This is the straight middle of a serving robot's upper arm, between two cast joint heads whose neck faces stand 174 mm apart. Each neck is 57 × 36 mm outside, with broad faces crowned to R130 and corners of R10, and the arm should look continuous across the joints. From each neck a 16 mm long spigot of the same form, 50.9 × 29.9 mm, reaches toward the other; its holes can be made to suit. A grey rubber band, 11 mm wide and 1 mm thick, will hide whatever joins the parts at each end. The link sees 81 N m of bending across its 57 mm width, in both directions, and about 25 N m of twist; a 4.4 mm cable bundle runs inside. We build 300 arms a year.

The section is the same from end to end, crowned and hollow, so I extrude it in 6063-T6, saw it to 174 mm and mill only the ends.

The wall is 3.3 mm. The last 17 mm of the bore are milled to a 3 mm wall, which fits the spigots with 0.04 mm a side. Outside, 11 mm at each end are cut 0.8 mm deep for the band.

Three countersunk M3 in each crowned face clamp an end, 5.5 mm from the edge. Their friction can't hold a reversing 81 N m, so a 5 mm dowel in each narrow side carries it. The dowels sit about 53 mm apart: 81 / 0.053 = 1.5 kN each, or about 140 MPa on the 2.2 mm of wall left there. The alloy bears that. The dowel holes, 7.5 mm from the end, are reamed through tube and spigot together, so both dowels share the load.

CAD program (CadQuery, mm):

```python
"""Upper arm tube."""

from math import sqrt
import cadquery as cq

UPPER_ARM = 280
BAND_W = 11
LINK_W, LINK_T, LINK_R, LINK_CROWN = 57, 36, 10, 130
LINK_WALL = 3
LINK_STOCK = 0.3
CUFF_T = 0.8
SPIGOT_L = 16
LINK_SCREW_Y = 11
LINK_PIN = 5
LINK_PIN_X = 7.5
ARM_NECK = 53
PRESS = 0.02
METRIC = {3: (0.5, 3.4, 5.5, 2.5)}
SUNK = 0.2  # a countersunk head lies this far under a curved face


def link_bar(x0, x1, inset=0.0):
    w, t, crown = LINK_W / 2 - inset, LINK_T / 2 - inset, LINK_CROWN - inset
    edge = t - crown + sqrt(crown**2 - w**2)
    return (
        cq.Workplane("YZ", origin=(x0, 0, 0))
        .moveTo(w, edge)
        .threePointArc((0, t), (-w, edge))
        .lineTo(-w, -edge)
        .threePointArc((0, -t), (w, -edge))
        .close()
        .extrude(x1 - x0)
        .edges("|X")
        .fillet(LINK_R - inset)
    )


def countersunk(m, wall):
    r, sink, depth = METRIC[m][1] / 2, 1.12 * m + SUNK, wall + 0.5
    return (
        cq.Workplane("XZ")
        .polyline([(0, 0.5), (sink, 0.5), (sink, 0), (r, r - sink), (r, -depth), (0, -depth)])
        .close()
        .revolve(360, (0, 0, 0), (0, 1, 0))
    )


def link_screws(x, inset):
    """Six screws round a tube's end: three on each crown."""
    leans = [k * LINK_SCREW_Y / LINK_CROWN for k in (1, 0, -1)]
    normals = [(lean, sqrt(1 - lean**2)) for lean in leans]
    return [
        cq.Plane(
            origin=(x, lean * (LINK_CROWN - inset), b * (LINK_T / 2 - LINK_CROWN + rise * (LINK_CROWN - inset))),
            xDir=(1, 0, 0),
            normal=(0, lean, b * rise),
        ).location
        for lean, rise in normals
        for b in (1, -1)
    ]


UPPER_TUBE = UPPER_ARM - 2 * ARM_NECK

length = UPPER_TUBE

part = (
    link_bar(0, length, CUFF_T)
    .union(link_bar(BAND_W, length - BAND_W))
    .cut(link_bar(0, length, LINK_WALL + LINK_STOCK))
    .cut(link_bar(0, SPIGOT_L + 1, LINK_WALL))  # milled to the spigots
    .cut(link_bar(length - SPIGOT_L - 1, length, LINK_WALL))
)

screw = countersunk(3, LINK_WALL - CUFF_T).val()
for place in link_screws(BAND_W / 2, CUFF_T) + link_screws(length - BAND_W / 2, CUFF_T):
    part = part.cut(cq.Workplane(obj=screw.moved(place)))

# A dowel in each narrow side of a tube's end. Its hole is reamed through tube and spigot together.
pins = (
    cq.Workplane("XZ")
    .pushPoints([(LINK_PIN_X, 0), (length - LINK_PIN_X, 0)])
    .circle((LINK_PIN - PRESS) / 2)
    .extrude(LINK_W / 2, both=True)
)

result = part.cut(pins)
```
